- Carries a robot's tool arm in front of a turning head, and encloses the crank that lifts it.
- Datum: roll axis and the head's front face; y runs forward, z up.
- Head: 104 mm face with a gasket squeezed to 0.4 mm; M6 threads at x ±33, z −11 and −29; two 5 mm dowels at x ±20, z −3, standing out 8 mm.
- Arm pivot: 17 mm journals at y 64.4, z −30. The arms' inner faces are 56 mm apart.
- Crank: 20 mm wide, reaching 33.5 mm from the pivot. A 20 mm nut slides on the roll axis and moves it through a link.
- Shoe under the nut: 26.9 mm wide, from the head's face to y 46. It stands on the floor of the crank's room at z −45 and takes the link's sideways pull.
- Cover of the grease window: 42 x 22.5 x 2 mm, flush with the front, its top edge at z 7.5, on a gasket squeezed to 0.4 mm; M3 screws at x ±17, z −11 and 3.5.
- Room: a 114 mm circle round the roll axis. The camera above leaves z 8 free over 51 mm of width, z 4.5 beside that, and z 13 over the middle 20.8 mm as far as its round drum, which is 45 mm across with its axis at y 73.4, z 30.5.
- Loads: 7.1 kN between nut and pivot, 170 N m from the arm, 75 N m of roll torque.
- Sewage outside, grease inside. 20 a year.

Nut and crank push against the pivot inside this piece, so it is a closed box, milled from one block of aluminium 6061. The crank's room is 27 mm wide and opens toward the head, with a small grease window in front; walls of 11.5 mm stand beside it. A narrow hump on top covers the nut's 20.1 mm bore and stays under the camera.

The joint to the head must not open. With the arm forced up, it is pulled with 7.1 kN at 170 / 7.1 = 24 mm below the axis. That lies between the two rows of screws, so the hardest-loaded M6 sees about 2.6 kN.

Two metal lands stand 0.4 mm proud and pass through the gasket, so the screws clamp metal and not rubber. One dowel sits in a hole and the other in a slot, which allows for the scatter of their distance.

Round bosses reach to 0.5 mm from the arms. Each has a 19 mm bore for a plain bush and a recess for a sealing ring.

The part in CadQuery (millimetres):

```python
"""Arm base. Its two lands bear on the head through the gasket; two dowels keep the nut's bores in line and take the roll's torque.
The roll axis is the y axis, but y runs backward here, and the head's front face lies at y = -83.6."""

import math

import cadquery as cq

GASKET_GAP = 0.4
LEAD_IN = 0.4
RING_D = 114
RING_FRONT = -84
DISC_FACE = RING_FRONT + GASKET_GAP
DISC_D = 104
LAND_R = 48.5
LAND_IN = 16
LAND_TOP = 1
SMALL_SLOT = (5.3, 5.04)
DOWEL_SLOT_LEAD = 0.3
BASE_HALF, BASE_FRONT, BASE_TOP, BASE_HUMP, HUMP_HALF, BASE_NOSE_R, BASE_FLANGE_T, BASE_BOSS = 25, -180, 7.5, 12.5, 10, 20, 6, 27.5
BASE_COVER_HALF, BASE_COVER_Z, BASE_COVER_T = 21, -15, 2
GREASE_WINDOW = (-9, 9, BASE_COVER_Z + 4, BASE_TOP - 7, 4.5)  # its edges and corner radius
PIVOT_Y = -148
PIVOT_Z = -30
JOURNAL_BUSH = 19
NUT_D = 20
NUT_TRAVEL = 57
CRANK_ROOM = (27, PIVOT_Z - 15, BASE_TOP - 2, 91)
DOWEL = 5
BASE_DOWEL_SEAT = 8.5
HUB_D = 27
METRIC = {2: (0.4, 2.4, 3.8, 1.5), 2.5: (0.45, 2.9, 4.5, 2), 3: (0.5, 3.4, 5.5, 2.5), 4: (0.7, 4.5, 7, 3), 5: (0.8, 5.5, 8.5, 4), 6: (1, 6.6, 10, 5), 8: (1.25, 9, 13, 6)}
BACK = (0, 1, 0)
AHEAD = (0, -1, 0)
SIDES = (1, -1)


def facing(origin, way):
    """A place whose z points along way."""
    return cq.Location(cq.Plane(origin=origin, normal=way))


def at_x(x):
    return cq.Workplane("YZ", origin=(x, 0, 0))


def at_y(y):
    """The sketch plane at y, with x and z as its axes; it extrudes toward -y."""
    return cq.Workplane("XZ", origin=(0, y, 0))


def span(plane, a0, a1, b0, b1):
    """A rectangle between its edges."""
    return plane.center((a0 + a1) / 2, (b0 + b1) / 2).rect(abs(a1 - a0), abs(b1 - b0))


def bore(piece, places, *rows):
    """Holes at places, whose z points out of the piece. The rows (diameter, z) run from the mouth to the bottom."""
    rows = [(0, rows[0][1]), *rows, *([(0, rows[-1][1])] if rows[-1][0] else [])]
    tool = cq.Workplane("XZ").polyline([(d / 2, z) for d, z in rows]).close().revolve(360, (0, 0, 0), (0, 1, 0))
    for place in places:
        piece = piece.cut(cq.Workplane(obj=tool.val().moved(place)))
    return piece


def seat(piece, places, d, depth, *further, lead=LEAD_IN):
    """A bore with a lead-in; further: the (diameter, depth) of smaller bores behind it."""
    rows, last = [(d + 2 * lead, 0), (d, -lead), (d, -depth)], depth
    for size, deep in further:
        rows, last = rows + [(size, -last), (size, -deep)], deep
    return bore(piece, places, *rows)


def tapped(piece, places, m, depth, start=0):
    """Blind threads that begin start below the places, drilled three pitches deeper."""
    pitch = METRIC[m][0]
    core, end = round(m - pitch + 0.01, 1), -start - depth - 3 * pitch
    return bore(piece, places, (m, -start), (m, -start - depth), (core, -start - depth), (core, end), (0, end - 0.18 * core))


def countersunk(piece, places, m, grip):
    head, hole = 2.24 * m, METRIC[m][1]
    return bore(piece, places, (head, 0), (hole, (hole - head) / 2), (hole, -grip))


BASE_SCREWS = [facing((s * 33, RING_FRONT - BASE_FLANGE_T, z), AHEAD) for s in SIDES for z in (-11, -29)]
BASE_DOWELS = [(s * 20, DISC_FACE, -3) for s in SIDES]
BASE_COVER_SCREWS = [facing((s * 17, BASE_FRONT, z), AHEAD) for s in SIDES for z in (BASE_COVER_Z + 4, BASE_TOP - 4)]


def crank_room():
    """The arm base's hollow, seen along the roll axis."""
    wide, floor, roof, depth = CRANK_ROOM
    return span(at_y(RING_FRONT), -wide / 2, wide / 2, floor, roof).extrude(depth).edges("|Y").fillet(8.5)


def base_land():
    """One of the two faces by which the arm base bears on the head."""
    return (
        at_y(DISC_FACE)
        .moveTo(LAND_IN, LAND_TOP)
        .lineTo(math.sqrt(LAND_R**2 - LAND_TOP**2), LAND_TOP)
        .threePointArc(
            (LAND_R * math.sqrt(0.5), -LAND_R * math.sqrt(0.5)),
            (LAND_IN, -math.sqrt(LAND_R**2 - LAND_IN**2)),
        )
        .close()
        .extrude(GASKET_GAP)
        .edges("|Y")
        .fillet(2)
    )


bottom = -RING_D / 2
base = (
    span(at_x(-BASE_HALF), BASE_FRONT, RING_FRONT - BASE_FLANGE_T, bottom, BASE_TOP)
    .extrude(2 * BASE_HALF)
    .edges("|X and <Y and <Z")
    .fillet(BASE_NOSE_R)
    .intersect(at_y(RING_FRONT).circle(RING_D / 2 - 0.2).extrude(RING_FRONT - BASE_FRONT))
)

flange = (
    at_y(RING_FRONT)
    .circle(DISC_D / 2)
    .extrude(BASE_FLANGE_T)
    .cut(span(at_y(RING_FRONT), -DISC_D, DISC_D, 4, DISC_D).extrude(BASE_FLANGE_T))
    .union(span(at_y(RING_FRONT), -BASE_HALF, BASE_HALF, 0, BASE_TOP).extrude(BASE_FLANGE_T))
)
land = base_land()
base = base.union(flange).union(land).union(land.mirror("YZ"))

hump = (
    span(at_y(RING_FRONT), -HUMP_HALF, HUMP_HALF, BASE_TOP, BASE_HUMP)
    .extrude(NUT_TRAVEL + 2)
    .edges("|Y and >Z")
    .chamfer(2)
)
boss = at_x(-BASE_BOSS).center(PIVOT_Y, PIVOT_Z).circle(HUB_D / 2).extrude(2 * BASE_BOSS)
base = base.union(hump).union(boss)

base = base.cut(crank_room())
base = base.cut(at_y(RING_FRONT).circle((NUT_D + 0.1) / 2).extrude(NUT_TRAVEL))
base = seat(
    base,
    [facing((s * BASE_BOSS, PIVOT_Y, PIVOT_Z), (s, 0, 0)) for s in SIDES],
    JOURNAL_BUSH + 0.4,
    2.2,
    (JOURNAL_BUSH, BASE_BOSS),
    lead=0.3,
)

cover_recess = (
    span(at_y(BASE_FRONT), -BASE_COVER_HALF - 0.3, BASE_COVER_HALF + 0.3, BASE_COVER_Z - 0.3, BASE_TOP + 5)
    .extrude(-BASE_COVER_T - GASKET_GAP)
    .edges("|Y")
    .fillet(3.3)
)
grease_window = span(at_y(BASE_FRONT), *GREASE_WINDOW[:4]).extrude(-11).edges("|Y").fillet(GREASE_WINDOW[4])
base = base.cut(cover_recess).cut(grease_window)

base = tapped(base, BASE_COVER_SCREWS, 3, 7, BASE_COVER_T + GASKET_GAP)
base = countersunk(base, BASE_SCREWS, 6, BASE_FLANGE_T + GASKET_GAP)
base = seat(base, [facing(BASE_DOWELS[0], BACK)], DOWEL, BASE_DOWEL_SEAT, lead=0.3)

# A dowel's slot, along x
x, y, z = BASE_DOWELS[1]
base = (
    base.cut(at_y(y).center(x, z).slot2D(*SMALL_SLOT).extrude(BASE_DOWEL_SEAT))
    .edges(cq.selectors.BoxSelector((x - 3, y - 0.1, z - 3), (x + 3, y + 0.1, z + 3), boundingbox=True))
    .chamfer(DOWEL_SLOT_LEAD)
)

result = base
```
